This is the rain cover of a truck tool box, 1,500 a year, swinging on a rear hinge whose axis is the datum. The body is 700 mm long, from 3.5 to 408.5 mm ahead of the axis, with its top ledge 1 mm below; a seal 656 x 361 mm over its outside is centred 206 mm ahead, its free top 24.5 mm up, and its 9.6 mm bulb wants 15 to 50% of squeeze. The steel hinge leaf, 650 x 20 mm, stands upright 3.5 mm ahead of the axis, two strut brackets with 27 x 30 mm feet sit under the top 75 mm ahead and about 300 mm to each side, pushing with 100 N each, and a hasp is held at the front by two 4.8 mm rivets 16 mm each side of the middle and 13 mm up.

The seal needs a flat face all round, so the lid is a plain flat pan with nothing pressed into its top. It is laser cut from 1.52 mm DC01; the return edges are folded first, then the skirts, and the corners are welded.

The lid measures 710 x 409 mm: 5 mm over the body at each end, 4 mm at the front and flush at the rear, where the hinge leaf is welded to the skirt. It is 22 mm deep and its edge stays 2 mm above the ledge. That puts the underside of the top 21.5 mm above the axis, and the seal is squeezed by 3.0 mm, or 31%.

A 12 mm return stiffens the skirt's free edge and still passes the seal by 10 mm or more. The returns are mitred. Near the corners, where the punch can't reach under them, top and skirt meet edge to edge in a weld. With the lid standing open, the rear skirt and its return make a trough. Drains in the end returns, 16 mm from the rear edge, would lie above the rim of the 12 mm rear return and leave about 10 mm of water in it. So two 4 mm holes go through the rear skirt, which is then the trough's floor, 340 mm to each side of the middle and 8 mm up from its free edge, where they clear the hinge leaf by 13 mm and drip behind the body.

The part in CadQuery (millimetres):

```python
"""Lid."""

import cadquery as cq

T, BEND_R = 1.52, 1.5  # 16 gauge, and its inside radius
BEND = T + BEND_R
HASP_T = 2.28
RIVET_HOLE = 5.1
SEAM, RELIEF = 0.2, BEND + 0.5  # at the corners of a folded box, before they are welded
LID_L = 710
LID_D = 409
LID_H = 22
LID_RETURN = 12
LID_GAP = 2
LID_HOLE, LID_HOLE_AT = 4, (340, 8)  # drains in the rear skirt, from the middle and its free edge
HINGE_T = 1.5
HINGE_PIN = 4
HINGE_R = HINGE_PIN / 2 + HINGE_T
HASP_BORE = 5.4
HASP_R = HASP_BORE / 2 + HASP_T
HASP_AT = (0, -HINGE_R - LID_D - HASP_R, -2)
LEAF_RIVET_Z = 15
STAPLE_PITCH = 32
SIDES = (-1, 1)
UP = (True, True, False)
LEAF_RIVETS = [(s * STAPLE_PITCH / 2, LEAF_RIVET_Z) for s in SIDES]


def block(width, length, height, wall):
    """The box inside the given wall, with its top and bottom edges rounded."""
    return (
        cq.Workplane("XY", origin=(0, 0, wall))
        .box(width - 2 * wall, length - 2 * wall, height - 2 * wall, centered=UP)
        .edges("|X or |Y")
        .fillet(BEND - wall)
    )


def pan(width, length, height):
    """A box folded up from one blank, with a relief and a seam at each corner."""
    box = block(width, length, height, 0).cut(block(width, length, height, T))
    for z in (0, height):
        box = box.cut(
            cq.Workplane("XY", origin=(0, 0, z))
            .rarray(width, length, 2, 2)
            .box(2 * RELIEF, 2 * RELIEF, 2 * RELIEF)
        )
    return box.cut(
        cq.Workplane("XY")
        .rarray(width, length - 2 * T - SEAM, 2, 2)
        .box(2 * BEND, SEAM, height, centered=UP)
    )


lid = pan(LID_L, LID_D, LID_H).cut(
    cq.Workplane("XY").box(LID_L - 2 * LID_RETURN, LID_D - 2 * LID_RETURN, 2 * T)
)
for s in SIDES:
    for k in SIDES:
        lid = lid.cut(
            cq.Workplane("XY")
            .box(4 * LID_RETURN, 0.5, 2 * T)
            .rotate((0, 0, 0), (0, 0, 1), 45 * s * k)
            .translate((s * LID_L / 2, k * LID_D / 2, 0))
        )  # mitres

# Where the punch can't reach under the return edges, top and skirt stay flat and meet edge to edge in a welded seam
lid = lid.cut(
    cq.Workplane("XY", origin=(0, 0, LID_H))
    .rarray(LID_L, LID_D, 2, 2)
    .box(2 * BEND, 2 * LID_RETURN + 1, 2 * BEND)
)
lip, length = BEND_R - SEAM, LID_RETURN - RELIEF
for wide, high, x, z in (lip, T, BEND - lip / 2, T / 2), (T, lip, T / 2, BEND - lip / 2):
    lid = lid.union(
        cq.Workplane("XY", origin=(0, 0, LID_H - z))
        .rarray(LID_L - 2 * x, LID_D - LID_RETURN - RELIEF, 2, 2)
        .box(wide, length, high)
    )

lid = lid.translate((0, -HINGE_R - LID_D / 2, LID_GAP / 2))
lid = lid.cut(
    cq.Workplane("XZ", origin=(0, -HINGE_R, 0))
    .pushPoints([(s * LID_HOLE_AT[0], LID_GAP / 2 + LID_HOLE_AT[1]) for s in SIDES])
    .circle(LID_HOLE / 2)
    .extrude(BEND, both=True)
)
lid = lid.cut(
    cq.Workplane("XZ", origin=(0, -HINGE_R - LID_D, 0))
    .pushPoints([(x, HASP_AT[2] + z) for x, z in LEAF_RIVETS])
    .circle(RIVET_HOLE / 2)
    .extrude(T, both=True)
)

result = lid
```
